This plate closes the top of a robot's support and carries the beam. Origin: the middle of the plate, x across the beam, y along it.
- Below: two upright tubes 200 × 400 × 6, welded on side by side, covering x = ±200, y = ±200. Gussets at x = ±130 run out from y = ±200 to ±400.
- Above: a pad under the beam, held by eight M20 bolts at x = ±245, y = ±140 and ±410. Two 16 mm dowels at x = ±245, y = 0 must sit tight in this plate.
- Cables rise in the left tube to two 80 mm holes in the beam, at (-140, -55) and (-60, 55).
- Worst moment across the beam: 30 kN m.
- The beam is 600 wide; stay under it.
- Two supports per robot use the plate, 50 a year, in dusty factory halls.

Laser-cut S235 plate, 580 × 950 × 20, gives each bolt 45 mm to the long edge.

The moment acts over 490 mm between bolt rows: 30 / 0.49 = 61 kN. If the two bolts beside the tube take it all, each pulls 30.6 kN, 45 mm outside the tube. Over a strip 127 mm wide, 20 mm plate then sees 30,600 × 45 / 8,470 = 163 MPa.

Two windows of 160 × 300 open into the tubes. The left one passes both cable holes, and the right one keeps the plate symmetrical, so it fits either way round. They stay inside the tubes' hollows and leave the weld seats whole.

The dowel holes are reamed 0.02 under size for a press fit. All cut edges are broken by 0.5 mm on the router. Four 6.6 mm holes hold the plate down for that, and they too end up inside the tubes.

The part in CadQuery (millimetres):

```python
"""Head plate."""

import cadquery as cq


def grid(xs, ys):
    """Every point that these coordinates make."""
    return [(x, y) for x in xs for y in ys]


def both(half):
    return -half, half


CLEAR = {3: 3.4, 4: 4.5, 5: 5.5, 6: 6.6, 8: 9, 10: 11, 12: 13.5, 20: 22}
LEAD_IN = 0.5
FIT = 0.02  # a seat is so much under size for a press fit, or over size for a slip fit
TUBE_W = 200
HEAD_W = 580
HEAD_L = 950
HEAD_T = 20
HEAD_WINDOW = (160, 300)
HEAD_BOLTS = grid(both(245), both(410) + both(140))
HEAD_DOWELS = grid(both(245), [0])
EDGE_BREAK = 0.5  # on the feet, head plates and beam pads
HOLD_DOWNS = grid(both(TUBE_W / 2), both(172))  # hold these plates while their edges are broken; inside the tubes


def support_plate(blank, hold_downs=HOLD_DOWNS):
    """A foot, head plate or beam pad, with the cut edges of both its faces broken."""
    return (
        blank.faces("<Z or >Z").edges().chamfer(EDGE_BREAK)
        .faces(">Z").workplane(origin=(0, 0, 0))
        .pushPoints(hold_downs).hole(CLEAR[6])
    )


def head_blank():
    windows = (
        cq.Workplane("XY")
        .pushPoints(grid(both(TUBE_W / 2), [0]))
        .rect(*HEAD_WINDOW)
        .extrude(HEAD_T)
        .edges("|Z").fillet(20)
    )
    return (
        cq.Workplane("XY")
        .rect(HEAD_W, HEAD_L)
        .extrude(HEAD_T)
        .edges("|Z").fillet(10)
        .cut(windows)
        .faces(">Z").workplane(origin=(0, 0, 0))
        .pushPoints(HEAD_BOLTS).hole(CLEAR[20])
    )


# Reamed holes with a lead-in.
result = (
    support_plate(head_blank())
    .faces("<Z").workplane(origin=(0, 0, 0))
    .pushPoints(HEAD_DOWELS)
    .cskHole(16 - FIT, 16 - FIT + 2 * LEAD_IN, 90)
)
```
